- Cooking tools hang from this on the front of an outdoor stand. One tool weighs up to 1 kg, and its hanging hole is 12 mm or more.
- It mounts on a vertical steel plate, 3 mm thick and powder coated, through a 6.6 mm hole. Datum: the plate's front face.
- In front of the plate lies a washer, 14 mm across and 1.6 mm thick, with a 6.4 mm bore.
- Behind it is an M6 lock nut, 7 mm high, which must be fully engaged.
- A wooden edge hangs over the plate, at least 20.5 mm above the hole's centre and 18.5 mm forward. The tool's loop must still go on easily.
- The stand's other screws take a 4 mm hexagon key.
- Greasy hands, rain; 80,000 a year.

A tool's loop must slip on, stay on and not rub the peg down to metal that rusts. I make it in blackened stainless 304, cold headed with a rolled thread, which suits 80,000 simple round pieces.

The shank is 8 mm across and 16 mm long. With the washer and a 3 mm head, the tip stands 20.6 mm off the plate, just past the wooden edge, so it can be seen and reached. The head is 10 mm: a 12 mm hole passes over it, and its 1 mm rim keeps the loop from sliding off.

The shank's shoulder clamps the washer. The M6 tail is 13 mm long: washer, plate and nut take 11.6 mm, so the nut is filled. A 10 N tool at the head, 17.6 mm from the plate, puts about 16 MPa in the thread's core.

A 4 mm hexagon socket, 2.2 mm deep, takes the key already in use.

The model, in OpenSCAD:

```openscad
// Peg. Origin: the shoulder's face on the washer, 1.6 mm in front of the plate; +Z points forward, to the head.

$fn = 96;

M6 = 6;
M6_PITCH = 1;
KEY_AF = 4;
KEY_DEPTH = 2.2;
PEG_D = 8;
PEG_L = 16;
PEG_HEAD_D = 10;
PEG_HEAD = 3;
PEG_THREAD = 13;
HEAD_ROUND = 1;
NECK_ROUND = 0.2;

eps = 0.01;

// Points of an arc about a centre, from angle a to angle b
function arc(centre, r, a, b, steps = $fn / 4) =
    [for (i = [0:steps]) let (t = a + (b - a) * i / steps) centre + r * [cos(t), sin(t)]];

// Half section of a rolled thread below z = 0; it stops one pitch short of the shoulder.
function rolled_shank(d, pitch, length) =
    let (blank = (d - 0.65 * pitch) / 2)
    [[blank, 0], [blank, -pitch], [d / 2, -pitch], [d / 2, -length], [0, -length]];

top = PEG_L + PEG_HEAD;

// Half section of a screw with a plain shoulder and an M6 tail
module section() {
    polygon(concat(
        [[0, top]],
        arc([PEG_HEAD_D / 2 - HEAD_ROUND, top - HEAD_ROUND], HEAD_ROUND, 90, 0),
        [[PEG_HEAD_D / 2, PEG_L]],
        arc([PEG_D / 2 + NECK_ROUND, PEG_L - NECK_ROUND], NECK_ROUND, 90, 180),
        [[PEG_D / 2, 0]],
        rolled_shank(M6, M6_PITCH, PEG_THREAD)
    ));
}

module key() {
    translate([0, 0, top - KEY_DEPTH])
        cylinder(d = KEY_AF / cos(30), h = KEY_DEPTH + eps, $fn = 6);
}

difference() {
    rotate_extrude() section();
    key();
}
```
